A felt-faced plate that holds the slack wire loop in a coil winder is drawn back and reset by hand on this rod, in a dry workshop. Measured along the rod from the floor of an 8 mm socket in the plate's boss, the plate's middle lies 8.6 mm in front, and a fixed post, 18 mm thick with an 8 mm eye and a thumb screw that clamps the rod, stands with its axis at 98.4 mm when the plate is in use. The plate has to slide back 17 mm and stop there, before it meets a sensor's bracket; a careless hand may load it with 40 N in any direction, and 200 rods are needed a year.

Bright C45 bar of 7.94 mm slides in an 8 mm eye as it comes, so the rod is only sawn, faced, chamfered, reamed across and nickel-plated. It is 208 mm long and is brazed into the boss.

The stop is a 3 mm pin pressed across the rod. The eye post's near side lies at 98.4 − 9 = 89.4 mm. Taking off 17 of travel and half the pin puts its hole at 70.9 mm from the rod's inner end.

That hole is the weakest section. It stands upright, so a vertical load finds metal missing at top and bottom, and the section modulus falls from 49 to 21.5 mm³. A 40 N push on the plate acts 79.5 mm away and gives 40 × 79.5/21.5 = about 150 N/mm², which C45 bar bears without bending for good. At the eye, where the lever is longer but the bar is whole, the stress is about half of that.

The model, in FreeCAD:

```python
"""Loop rod, drawn along z with x upward. Its inner end, which stands on the socket's floor, lies at z = -2."""

import math

import FreeCAD as App
import Part
from FreeCAD import Vector


def polar(length, angle, start=(0, 0)):
    return (start[0] + length * math.cos(math.radians(angle)), start[1] + length * math.sin(math.radians(angle)))


FLAT_8 = 7.94
BRIGHT_8 = 7.94
PIN_PRESS = 0.02
EDGE = 0.3
RING = (286, 136)
STOP_PIN_D = 3
LOOP_PLATE_X, LOOP_PLATE_T = -7, FLAT_8
LOOP_TRAVEL = (-0.6, 17)
LOOP_PIN_L = 12  # this pin in the rod meets the eye post before the loop plate can reach the sensor's bracket
BAR = (382, 165)
ROD_D = BRIGHT_8
ROD_ENDS = (-2, 206)
ROD_ANGLE = 53
ROD_START = (LOOP_PLATE_X + LOOP_PLATE_T + 7, RING[0] + 5)  # x, y
SWIVEL = polar((BAR[0] - 14 - ROD_START[1]) / math.sin(math.radians(ROD_ANGLE)), ROD_ANGLE, ROD_START)  # x, y
EYE_D = 18

LOOP_PIN = Vector(-LOOP_PIN_L / 2, 0, math.dist(ROD_START, SWIVEL) - (EYE_D + STOP_PIN_D) / 2 - LOOP_TRAVEL[1])  # on the loop rod


def make_loop_rod():
    bar = Part.makeCylinder(ROD_D / 2, ROD_ENDS[1] - ROD_ENDS[0], Vector(0, 0, ROD_ENDS[0]))
    for z, size in zip(ROD_ENDS, (EDGE, 0.8)):
        bar = bar.makeChamfer(size, [e for e in bar.Edges if abs(e.CenterOfMass.z - z) < 0.01])
    return bar.cut(Part.makeCylinder((STOP_PIN_D - PIN_PRESS) / 2, LOOP_PIN_L, LOOP_PIN, Vector(1, 0, 0)))


result = make_loop_rod()
Part.show(result)
```
